When the doors of a 15 kV cabinet are open, a barrier of stacked panels keeps people from live parts. This is the narrow one in front of the shelf on which the interrupters stand. Measure y from the cabinet's middle, z from the pad (mm).
- Panel below: ends at z 757. It carries the cable bushings and stays in place when an interrupter is exchanged.
- Panel above: begins at z 830 and comes off for the exchange.
- Interrupters: undersides at z 770. They slide out toward the cables, over the lower panel.
- Posts: flat faces behind the barrier, with M6 threads at y ±924, z 793.
- Cabinet walls: from y ±957 outward.
- A hand that pushes or pulls with 100 N midway may move it 2 at most.
- Damp air, -30 to 40 °C.
- 300 a year.

An interrupter's underside is at z 770, but the panel above begins only at 830. Without a separate strip here, either the bushing panel would have to come off with its cables, or the interrupter could not slide out. Once this strip is removed, it passes 13 mm above the lower panel.

I cut it from 3 mm S235, fold it and powder coat it. It is 1,898 mm long, which leaves 8 mm to each wall, and 72.5 mm high, so it fits its 73 mm space with 0.5 mm to spare.

Only two screws hold it, 1,848 mm apart, so that it comes off quickly. A flat strip would bow between them. All edges are therefore folded 36 mm toward the cables, which gives about 51,700 mm⁴. Then 100 N midway bends it by 100 x 1,848³/(48 x 206,000 x 51,700) = 1.2 mm.

The holes are 8 mm for M6, so the panel can be shifted 1 mm each way to even out the gaps.

The model, in FreeCAD:

```python
"""Shelf panel, drawn lying on its back.

x is the cabinet's y, y is the height from the panel's middle (793.5 above the pad), and z points toward the cables from the posts' faces.
"""

from math import cos, radians, sin
import FreeCAD as App
import Part
from FreeCAD import Vector

SHEET = 3
POST = (76, 50)
POST_Y = 924
POST_BACK = POST_Y + POST[1] / 2
PANEL_DEPTH, PANEL_GAP = 36, 0.5
SHELF_PANEL = (757, 830)
PANEL_SCREWS = {SHELF_PANEL: (793,)}
PANEL_THREAD = 6


def folded(a, depth, t, r, y):
    """The section at y of a sheet t thick with its edges at -a and a folded up, bent at inside radius r."""
    bend = r + t

    def line(start, end):
        return Part.makeLine(Vector(start[0], y, start[1]), Vector(end[0], y, end[1]))

    def arc(side, radius):
        """The bend on one side, from the upright to the floor."""
        points = [
            Vector(side * (a - bend + radius * cos(radians(v))), y, bend - radius * sin(radians(v)))
            for v in (0, 45, 90)
        ]
        return Part.Arc(*points).toShape()

    edges = [
        line((-a, depth), (-a, bend)),
        arc(-1, bend),
        line((bend - a, 0), (a - bend, 0)),
        arc(1, bend),
        line((a, bend), (a, depth)),
        line((a, depth), (a - t, depth)),
        line((a - t, depth), (a - t, bend)),
        arc(1, r),
        line((a - bend, t), (bend - a, t)),
        arc(-1, r),
        line((t - a, bend), (t - a, depth)),
        line((t - a, depth), (-a, depth)),
    ]
    return Part.Face(Part.Wire(edges))


def pan(length, width, depth, t, r=None):
    """A sheet on z = 0 with its four edges folded up, relieved at the corners."""
    r = r or t
    bend = t + r
    pieces = []
    for a, b, angle in ((length / 2, width / 2, 0), (width / 2, length / 2, 90)):
        section = folded(a, depth, t, r, bend + 0.5 - b)
        folds = [section.extrude(Vector(0, 2 * (b - bend - 0.5), 0))]
        for x in (-a, a - t):
            folds.append(Part.makeBox(t, 2 * (b - t - 0.3), depth - bend - 0.5, Vector(x, t + 0.3 - b, bend + 0.5)))
        pieces += [p.rotated(Vector(0, 0, 0), Vector(0, 0, 1), angle) for p in folds]
    return pieces[0].multiFuse(pieces[1:]).removeSplitter()


def barrier(span, t=SHEET, r=None):
    """A barrier panel between two heights, flanged toward the cable bay."""
    mid = sum(span) / 2
    panel = pan(2 * POST_BACK, span[1] - span[0] - PANEL_GAP, PANEL_DEPTH, t, r)
    holes = [
        Part.makeCylinder((PANEL_THREAD + 2) / 2, t + 2, Vector(x, z - mid, -1))
        for x in (-POST_Y, POST_Y)
        for z in PANEL_SCREWS[span]
    ]
    return panel.cut(holes)


result = barrier(SHELF_PANEL)
Part.show(result)
```
